A floor layer steadies a mallet-struck nailer by a tall handle built as two shells. Please design the near one.

Take the first handle bolt as origin, x toward the second, y up, z = 0 at the seam. The bolts are M5, at x = 0 and 60. They clamp the handle over a body beam 30 wide, whose top is at y = 14; the beam's top slopes 2° down from the seam to either side and its edges are rounded 9.

The far shell meets this one at z = 0. It has sockets 7.8 across and 3.5 deep at (-55, 149.5), (40, 149.5) and (-33, 55). Through each comes a 3.5 mm tapping screw that reaches 7 past the seam.

A gloved hand must fit between hold and beam, so the hold's underside is at least 120 above the bolts. The hand may push with 300 N in any direction. Sites are dry and rough. We need 4,000 a year.

The shell is injection moulded in PA6-GF30, with a 3 mm wall and ribs of 1.6 mm at the seam. All of it draws square to the seam, with 1.5° on the outline.

The hold is 31 mm across, centred 149.5 mm above the bolts, with its underside at 136.5. A small hook under its +x end stops the hand sliding off. A neck 18 mm thick leads down to a fork 37 mm wide, which leaves cheeks of about 3.3 mm beside the beam.

Pushed sideways, the neck is worst near y = 72, where the pair of shells forms a hollow section 36 x 18 mm: 300 · 78 · 9 / 13,200 = 16 MPa. That holds only if the shells act as one. Three spigots, 7.5 mm across, therefore reach 3.5 mm into the far shell's sockets and take the shear along the seam once their 0.15 mm of play is used up, while the tapping screws bite in their 2.6 mm bores.

The model, in CadQuery:

```python
"""Near handle."""

from math import radians, sin, tan
import cadquery as cq

SLACK = 0.15
WALL, DRAFT = 3, 2
LOOP_TOP = 14
LOOP_HALF = 15
LOOP_EDGE = 9
BOLTS = (0, 60)
HANDLE = [(-15, -8, 5), (77, -8, 10), (84, 7, 10), (66.5, 26.5, 4), (-21.5, 45.5, 120), (-43, 136.5, 7), (70.5, 136.5, 2.5), (49, 170, 2.5), (-74.5, 170, 2.5), (-64, 72, 350)]
FINGER_STOP = [(61, 136.5, 12), (69, 127, 2.6), (74.5, 130.5, 2.6)]
GRIP_AT, GRIP_D, NECK_HALF, FORK_HALF = 149.5, 31, 9, 18.5
HANDLE_SCREWS, SPIGOT_D, SPIGOT_L = [(-55, GRIP_AT), (40, GRIP_AT), (-33, 55)], 7.5, 3.5


def outline(corners, plane="XY"):
    """A closed wire through corners (x, y, radius)."""
    path = cq.Workplane(plane)
    for i, (x, y, r) in enumerate(corners):
        corner = cq.Vector(x, y)
        before = (cq.Vector(*corners[i - 1][:2]) - corner).normalized()
        after = (cq.Vector(*corners[(i + 1) % len(corners)][:2]) - corner).normalized()
        half = before.getAngle(after) / 2
        start = corner + before * (r / tan(half))
        path = path.lineTo(start.x, start.y) if i else path.moveTo(start.x, start.y)
        if r:
            middle = corner + (before + after).normalized() * (r / sin(half) - r)
            end = corner + after * (r / tan(half))
            path = path.threePointArc((middle.x, middle.y), (end.x, end.y))
    return path.close()


def inward(corners, by, least=2.5):
    """Counter-clockwise corners moved in by a wall; no radius falls under the least, sharp corners stay sharp."""
    moved = []
    for a, b, c in zip(corners[-1:] + corners, corners, corners[1:] + corners[:1]):
        m, n = (cq.Vector(p[1] - q[1], q[0] - p[0]).normalized() for p, q in ((a, b), (b, c)))
        p = cq.Vector(*b[:2]) + (m + n) * (by / (1 + m.dot(n)))
        radius = max(b[2] - by, least) if m.cross(n).z > 0 else b[2] + by
        moved.append((p.x, p.y, radius if b[2] else 0))
    return moved


def drafted(corners, height, angle):
    """A prism on the XY plane that narrows upward."""
    top = inward(corners, height * tan(radians(angle)), 0)
    wires = [outline(corners).val(), outline(top).val().translate(cq.Vector(0, 0, height))]
    return cq.Workplane(obj=cq.Solid.makeLoft(wires, True))


def rib(a, b, thick, angle, start=-1, height=32):
    """A rib from a to b that thickens away from the parting."""
    a, b = cq.Vector(*a), cq.Vector(*b)
    along = (b - a).normalized()
    n = cq.Vector(-along.y, along.x) * (thick / 2)
    ends = [a - n, b - n, b + n, a + n]
    return drafted([(p.x, p.y, 0) for p in ends], height - start, -angle).translate((0, 0, start))


def cone(at, d, z0, z1, angle):
    """A boss or a cored hole, d across at z0, that widens toward z1."""
    radii = d / 2, d / 2 + abs(z1 - z0) * tan(radians(angle))
    solid = cq.Solid.makeCone(*radii, abs(z1 - z0), cq.Vector(*at, z0), cq.Vector(0, 0, 1 if z1 > z0 else -1))
    return cq.Workplane(obj=solid)


def handle_form(inset=0):
    """The handle's side view, cut by its section: fork, neck and round grip."""
    neck, fork = NECK_HALF - inset, FORK_HALF - inset
    section = outline([(-15, 0, 0), (GRIP_AT, 0, 0), (GRIP_AT, neck, 0), (20, neck, 6), (9.5, fork, 11), (-15, fork, 0)], "YZ").extrude(200)
    grip = cq.Workplane("YZ").center(GRIP_AT, 0).circle(GRIP_D / 2 - inset).extrude(200)
    form = (
        section.union(grip)
        .translate((-100, 0, 0))
        .edges(cq.selectors.NearestToPointSelector((0, 137.5, neck)))
        .fillet(3 + inset)
    )
    side = inward(HANDLE, inset) if inset else HANDLE[:6] + FINGER_STOP + HANDLE[7:]
    return form.intersect(drafted(side, FORK_HALF + 1, 1.5))


def handle_skin():
    form = handle_form()
    sides = form.faces().filter(lambda f: 0 < f.normalAt().z < 0.05)
    crown = form.faces().filter(lambda f: f.normalAt().z >= 0.05).edges().vals()
    rim = [e for e in sides.edges().vals() if any(e.isSame(c) for c in crown)]
    return form.newObject(rim).fillet(2.4)


def saddle():
    """The room that the body beam takes in the handle's fork."""
    corners = [(-60, -25, 10), (110, -25, 10), (110, LOOP_TOP + 0.1, 10), (-60, LOOP_TOP + 0.1, 10)]
    return drafted(corners, LOOP_HALF + SLACK, DRAFT).faces(">Z").edges().fillet(LOOP_EDGE)


def handle_core():
    """The ribbed room, the saddle and the holes."""
    core = handle_form(WALL)
    walls = [rib((-90, 0), (100, 0), 2 * (LOOP_TOP + WALL), 1)]
    walls += [rib((-90, y), (20, y), 1.6, 0.5) for y in (55, 85, 112)] + [rib((x, 10), (x, 55), 1.6, 0.5) for x in (-10, 20)]
    walls += [rib((x, 130), (x, 170), 1.6, 0.5) for x in (-35, 0)]
    walls += [cone(at, SPIGOT_D, -SPIGOT_L, 20, 0.5) for at in HANDLE_SCREWS]
    for wall in walls:
        core = core.cut(wall)
    core = core.union(saddle())
    for x in BOLTS:
        core = core.union(cone((x, 0), 5.4, FORK_HALF + 1, 10, 1))
    core = core.union(drafted([(59.5, 141, 0), (70, 129.3, 0.8), (71.6, 130.6, 0.8), (63.5, 143, 0)], NECK_HALF - WALL, 1))
    for at, deep in zip(HANDLE_SCREWS, (12.5, 12.5, 7.5)):
        core = core.union(cone(at, 2.6, deep, -SPIGOT_L - 1, 0.5))
    return core


def handle_half_skin():
    """The near half's bosses reach across into the far one."""
    skin = handle_skin()
    for at in HANDLE_SCREWS:
        skin = skin.union(cone(at, SPIGOT_D, -SPIGOT_L, 1, 0.5))
    return skin


result = handle_half_skin().cut(handle_core())
```
